- Job: one expanding length of the air chamber that curls and opens a finger. Five to seven of them follow each other in one airtight piece.
- Rings at both ends: bore 10.7 mm, 6 mm long, with chamfered mouths. Along the axis their centres stand 14 mm apart with the finger arched back, and up to 28 mm in full curl.
- Lever: the axis runs 13.25 mm above the strip that bends.
- Torque: 0.09 N·m for the finger's load, about twice that for a stiff hand, and more for stretching the part itself.
- Air: +150 kPa and −85 kPa, at 35 °C.
- The next finger's chamber lies 20 mm to the side.
- With the air off, it should draw the finger open.
- The maker can't form hollow parts in thermoplastic polyurethane.
- 960,000 lengths a year.

With polyurethane ruled out, this is soft PVC of 85 Shore A, blown in one piece with its neighbours.

The 20 mm spacing allows a 19 mm crest, with 1 mm between neighbours. At 150 kPa packed folds swell by about 2%, or 0.4 mm; a warm sample must show that they stay clear in full curl too. With an 11 mm root the mean is about 14.7 mm, so 150 kPa gives 25.5 N and, on the 13.25 mm lever, 0.34 N·m before the folds take their share.

An 18 mm crest would give 0.32 N·m. At the little finger's full curl its folds would take 0.17 N·m and the strip 0.01, and leave 0.14: enough for the load, but 0.04 short for a stiff hand. A fold's stiffness rises with its mean diameter and falls with the cube of its depth. The 19 mm crest makes the folds 4 mm deep instead of 3.5 and their mean 4% wider, so they take 0.17 × 1.04 × (3.5/4)³ = 0.12 N·m. That leaves 0.34 − 0.12 − 0.01 = 0.21 N·m, enough for the stiff hand's 0.18 at the air given. The price is a weaker return: with the air off, folds and strip draw the fully curled finger open with 0.13 N·m instead of 0.18.

Four folds stand packed at 2.1 mm pitch, so that the part springs back to its short length. They can't be blown that way: each is a slot about 1.5 mm wide and 4 mm deep, and its crest would come out far thinner than 0.47 mm. The mould holds them open at 4 mm pitch, with an 18.7 mm crest; they are then pressed together warm and cooled at 2.1 mm, where the same wall stands up to 19 mm, and a sample must show that this set lasts at 35 °C. The model builds the open shape for the mould as well as the packed part. Packed, the four folds hold about 37 mm of wall in 8.4 mm; full curl asks for about 22 mm on the axis and 30 mm on the outer side of the bend, so the folds open without being pulled flat. Crests turn on 0.75 mm and roots on 0.25 mm outside, which leaves no sharp crease to crack.

The plain necks are 0.3 mm larger than the rings and sit tight. The 0.47 mm wall is a compromise between easy stretching and standing up to vacuum, and it needs a warm vacuum test.

The model, in CadQuery:

```python
"""Bellows. It is drawn straight, and the bend is left to the necks, where it runs into the next length"""

import math
import cadquery as cq

ARCH = 81  # radius of the underside of strip and rings with the folds packed
STEP = 12  # degrees from ring to ring
AXIS_H = 14  # bellows axis above the fabric
CREST_D, FOLDS, FOLD_PITCH = 19, 4, 2.1  # the crest stays 1 mm clear of the next finger's
FOLD_WALL, CREST_R, ROOT_R = 0.47, 0.75, 0.25  # the wall has to stay round under vacuum, and every fold turns on a full radius, outside and inside
NECK_D = 11  # also the folds' roots
RUN_L = 2 * (ARCH - AXIS_H) * math.sin(math.radians(STEP / 2))  # of the bellows, from neck to neck
KINK = NECK_D / 2 * math.tan(math.radians(STEP / 2))  # how much longer a bent neck is on its outer side

start = -KINK
end = RUN_L + KINK


def bellows(wall=0):
    """The skin of the bellows or, with wall, the room in it. It lies along X, with the middle of its first neck at the origin."""
    root, crest, neck = ROOT_R + wall, CREST_R - wall, NECK_D / 2 - wall
    valley, ridge = NECK_D / 2 + ROOT_R, CREST_D / 2 - CREST_R  # centres of the two radii
    flank = math.atan2(ridge - valley, FOLD_PITCH / 2) + math.asin((ROOT_R + CREST_R) / math.hypot(ridge - valley, FOLD_PITCH / 2))
    crests = [RUN_L / 2 + (n - (FOLDS - 1) / 2) * FOLD_PITCH for n in range(FOLDS)]
    root_x, root_y = root * math.sin(flank), valley - root * math.cos(flank)
    mid_x, mid_y = root * math.sin(flank / 2), valley - root * math.cos(flank / 2)
    crest_x, crest_y = crest * math.sin(flank), ridge + crest * math.cos(flank)

    profile = (
        cq.Workplane("XY")
        .moveTo(start, 0)
        .lineTo(start, neck)
        .lineTo(crests[0] - FOLD_PITCH / 2, neck)
    )
    for x in crests:
        rise, fall = x - FOLD_PITCH / 2, x + FOLD_PITCH / 2
        profile = (
            profile.threePointArc((rise + mid_x, mid_y), (rise + root_x, root_y))
            .lineTo(x - crest_x, crest_y)
            .threePointArc((x, ridge + crest), (x + crest_x, crest_y))
            .lineTo(fall - root_x, root_y)
            .threePointArc((fall - mid_x, mid_y), (fall, neck))
        )
    return profile.lineTo(end, neck).lineTo(end, 0).close().revolve(360, (0, 0), (1, 0))


result = bellows().cut(bellows(FOLD_WALL))
```
